Please design the shaft that takes a motor's torque to a toothed-belt pulley. All positions are along the axis from the pulley's middle, plus toward the motor.

The pulley is 23 mm long with a 10 mm bore and a keyway for a 3 x 3 x 16 mm parallel key, 1.4 mm deep in the hub. An M3 set screw at the pulley's middle, 120 degrees round from the keyway, bears on the shaft. Two 608 bearings, 8 x 22 x 7 mm, have their inner faces at +13 and -13; their outer rings are held in the housing, so the shaft must locate pulley and inner rings. A clamp coupling with an 8 mm bore starts at +32.5 and takes up to 13 mm of shaft.

Torque is up to 1.9 N m in both directions. The belt pulls sideways at the pulley with up to 460 N. It runs indoors, and users replace bearings themselves. 600 a year.

Each bearing and the pulley need a stop, so the shaft steps from 8 to 10 mm, with one 12 mm collar. The pulley slides on from the motor side up to the collar at -11.5, and its set screw keeps it there. The collar's other face stops one bearing, and the end of the 10 mm seat stops the other.

The journals are 8.004 mm, a light press fit in the bearings. The motor end is 7.99 mm, so bearing and coupling slide over it easily. It ends at +44 and gives the coupling 11.5 mm of grip.

Stainless 303 turns well and needs no plating on ground seats. Reliefs 0.15 mm deep at the shoulders let the grinding wheel run out. At the thinnest, 7.7 mm, 1.9 N m gives 21 MPa of shear.

The keyway is 1.8 mm deep. The key carries 1.9 N m / 5 mm = 380 N, about 24 MPa on its flank in the hub.

The part in CadQuery (millimetres):

```python
"""Drive shaft."""

import cadquery as cq

EDGE = 0.4  # broken edges and lead-ins
BELT_W = 18
PULLEY_FACE, PULLEY_BORE = BELT_W + 2, 10
FLANGE_T = 1.5
PULLEY_L = PULLEY_FACE + 2 * FLANGE_T
SHAFT_D = 8
JOURNAL_D, STUB_D, HUB_SEAT_D = SHAFT_D + 0.004, SHAFT_D - 0.01, PULLEY_BORE - 0.01  # k5 in the bearings, g6 in coupling and pulley
BEARING_W = 7
ABUTMENT_D, ABUTMENT_L = 12, 1.5  # the collar that the pulley stops on
UNDERCUT_W, UNDERCUT_DEEP = 1.1, 0.15  # grinding relief at each shoulder
BEARING_Y = PULLEY_L / 2 + ABUTMENT_L
CLIP_Y = BEARING_Y + BEARING_W
SHAFT_END = CLIP_Y + 0.5
KEY_W = 3
KEY_L = 16
KEY_SHAFT = 1.8
DRIVE_END = 44  # from the pulley's middle
UNDERCUTS = [(SHAFT_D, -BEARING_Y - UNDERCUT_W), (PULLEY_BORE, -PULLEY_L / 2), (SHAFT_D, BEARING_Y)]


def pulley_shaft(end):
    """Along z from the pulley's middle. The pulley stops on a collar, and each bearing on a shoulder of its own."""
    shaft = (
        cq.Workplane("XY")
        .circle(HUB_SEAT_D / 2)
        .extrude(BEARING_Y, both=True)
        .faces(">Z")
        .edges()
        .chamfer(0.2)
    )
    collar = cq.Workplane("XY").workplane(offset=-BEARING_Y).circle(ABUTMENT_D / 2).extrude(ABUTMENT_L)
    journals = cq.Workplane("XY").circle(JOURNAL_D / 2).extrude(SHAFT_END, both=True)
    stub = cq.Workplane("XY").circle(STUB_D / 2).extrude(end)
    shaft = shaft.union(collar).union(journals).union(stub)
    shaft = shaft.faces("<Z or >Z").edges().chamfer(EDGE)
    for size, z in UNDERCUTS:
        ring = (
            cq.Workplane("XY")
            .workplane(offset=z)
            .circle(size)
            .circle(size / 2 - UNDERCUT_DEEP)
            .extrude(UNDERCUT_W)
        )
        shaft = shaft.cut(ring)
    return shaft


keyway = (
    cq.Workplane("YZ")
    .workplane(offset=PULLEY_BORE / 2)
    .slot2D(KEY_L, KEY_W, 90)
    .extrude(-KEY_SHAFT)
)

result = pulley_shaft(DRIVE_END).cut(keyway)
```
